Design the side member that carries one track's running gear on a firefighting robot; 120 a year, left and right.

It lies flat against a 5 mm steel hull side whose lower edge is 194 mm above the ground. Positions are x forward and z up from a ground datum, in mm:

- drive housing: 110 barrel at (578, 352), sealing flange 180, six M10 on a 146 circle, first at 0 degrees
- road-wheel arm pivots, M24 with nuts behind: x 345, 135, −75 at z 165
- idler arm pivot, M24: (−560, 279)
- top roller's support, 25 spigot: (−380, 378)
- damper supports, 16 spigots: x 437, 227, 17 at z 393
- bump stops, 20 spigots: x 489, 279, 69 at z 234
- guard supports, 16 spigots: (93, 327), (288, 338)
- tensioner's lug, foot 50 × 16, on end with its top leaning 7 degrees to the rear, square to the tension bolt: (−334, 210)

At full bump each road-wheel pivot bends the member outward with 300 N m. Expect grit and water.

Everything bolts or welds to one plane, so a single flat plate does the job. It is laser-cut, drilled and welded all round to the hull side. With no countersinks or folds, the same piece serves left and right.

The road-wheel pivots lie 29 mm below the hull's edge. I let the plate hang down to z 128 there, which leaves the nuts reachable from beneath. That lip carries the 300 N m alone. Over about 100 mm of width, 12 mm plate sees 300,000 / (100 × 12² / 6) = 125 MPa, comfortable for S355.

Toward the front the lower edge rises to 205, and at the rear to 175, just under the tensioner's foot. Around the drive the outline stays outside the 180 mm flange, so its seal has a full face.

The spigot holes place the welded supports, all but the tensioner's lug, without a jig. The plate is too long to tumble, so its edges are brushed to 0.3 mm.

CAD program (build123d, mm):

```python
"""Track frame. It lies flat here, with y for the height."""

import math
from build123d import *

CLEARANCE = {3: 3.4, 4: 4.5, 5: 5.5, 6: 6.6, 8: 9, 10: 11, 12: 13.5, 16: 17.5, 24: 25}
EDGE_BREAK = 0.3  # brushed onto the plate's cut edges
CARCASS = 22
TREAD = 18
SPROCKET_AT = (578, 352)
ROAD_R, ROAD_X = 100, (470, 260, 50)  # the two rear wheels stand behind the guard
AXLE_Z = ROAD_R + CARCASS + TREAD
IDLER_R = 120
IDLER_AT = (-606, IDLER_R + CARCASS + TREAD)
ROLLER_AT = (-380, 378)
FRAME_T = 12
ARM_REACH = 125
ARM_RISE = 25
EYE_AT = (92, 28)
DAMPER_L = 200
SWING = 18
BUMP_D = 44
CRANK_TURN = -100
GUARD_POSTS = [(110, 322), (305, 322)]
DRIVE_PCD = 146
DRIVE_BARREL_D = 110
RAKE = 3
PERFORATION_D = 7


def cos(degrees):
    return math.cos(math.radians(degrees))


def sin(degrees):
    return math.sin(math.radians(degrees))


def circle_of(pcd, count, start=0):
    return [(pcd / 2 * cos(start + 360 * k / count), pcd / 2 * sin(start + 360 * k / count)) for k in range(count)]


def swung(at, degrees, about=(0, 0)):
    """Where a point of a lever lies once the lever is turned about its pivot."""
    return about[0] + at[0] * cos(degrees) - at[1] * sin(degrees), about[1] + at[0] * sin(degrees) + at[1] * cos(degrees)


def outline(points, plane=Plane.XY):
    """A sketch through the corners (x, y), or (x, y, radius) where one is rounded."""
    if sum(a[0] * b[1] - b[0] * a[1] for a, b in zip(points, [*points[1:], points[0]])) < 0:
        points = points[::-1]
    face = Face(Wire.make_polygon([p[:2] for p in points]))
    for x, y, radius in (p for p in points if len(p) > 2):
        face = face.fillet_2d(radius, [face.vertices().sort_by_distance((x, y, 0))[0]])
    return plane * face


def disc(d, at=(0, 0), plane=Plane.XY):
    return plane * Pos(*at) * Face(Wire.make_circle(d / 2))


def cut(faces, depth):
    """Takes sketches out of the piece, from their plane along its normal."""
    add([Solid.extrude(f, f.normal_at() * depth) for f in faces], mode=Mode.SUBTRACT)


def drill(plane, points, d, depth):
    """Holes that go down from the plane."""
    cut([disc(d, p, plane) for p in points], -depth)


def break_edges(sheet, size):
    """Chamfers a sheet's cut edges on both sides, but for the small screw holes. With a size of 0 it stays as the laser leaves it."""
    if not size:
        return
    beside = {}
    for face in sheet.faces():
        for edge in face.edges():
            beside.setdefault(edge, []).append(face)
    smooth = {edge for edge, pair in beside.items() if pair[0].normal_at(edge @ 0.5).get_angle(pair[-1].normal_at(edge @ 0.5)) < 1}
    skin = list(sheet.faces().sort_by(SortBy.AREA)[-2:])
    for face in skin:
        skin += [other for edge in face.edges() if edge in smooth for other in beside[edge] if other not in skin]
    chamfer([edge for face in skin for edge in face.edges() if edge not in smooth and not (edge.is_closed and 2 * edge.radius < PERFORATION_D)], size)


Z = Vector(0, 0, 1)


def raked(u, w):
    """x and z of a point given along the rake."""
    return u * cos(RAKE) - w * sin(RAKE), u * sin(RAKE) + w * cos(RAKE)


FLANK = [(EYE_AT[0] + 10, EYE_AT[1] + 16), (ARM_REACH + 28, -ARM_RISE + 20)]  # it meets the bump stop


def bump_place():
    """From the arm's pivot: at full swing the sleeve touches the flank near its lower end."""
    start, end = map(Vector, FLANK)
    return swung(tuple(start + (end - start) * 0.8 + Z.cross(end - start).normalized() * BUMP_D / 2), SWING)


CRANK_AT = swung((-ARM_REACH, ARM_RISE), CRANK_TURN, IDLER_AT)
PIVOTS = [(x - ARM_REACH, AXLE_Z + ARM_RISE) for x in ROAD_X]
EYES = [(x + EYE_AT[0], z + EYE_AT[1]) for x, z in PIVOTS]
STUDS = [(x, z + DAMPER_L) for x, z in EYES]
BUMPS = [swung(bump_place(), 0, pivot) for pivot in PIVOTS]
DRIVE_SCREWS = [(SPROCKET_AT[0] + x, SPROCKET_AT[1] + z) for x, z in circle_of(DRIVE_PCD, 6)]
GUARD_FEET = [raked(*p) for p in GUARD_POSTS]
edge = EDGE_BREAK

x, z = SPROCKET_AT
with BuildPart() as frame:
    extrude(outline([(-612, 175, 15), (-150, 175, 20), (-110, 128, 20), (385, 128, 20), (450, 205, 30), (x + 30, 205, 30), (x + 105, z - 17, 40),
                     (x + 80, z + 95, 40), (-440, 432, 30), (-612, 320, 20)]), FRAME_T)
    top = Plane.XY.offset(FRAME_T)
    drill(top, [SPROCKET_AT], DRIVE_BARREL_D + 1.5, FRAME_T)
    drill(top, DRIVE_SCREWS, CLEARANCE[10], FRAME_T)
    drill(top, PIVOTS + [CRANK_AT, ROLLER_AT], CLEARANCE[24], FRAME_T)
    drill(top, STUDS + GUARD_FEET, 16, FRAME_T)
    drill(top, BUMPS, 20, FRAME_T)
    break_edges(frame.part, edge)

result = frame.part
```
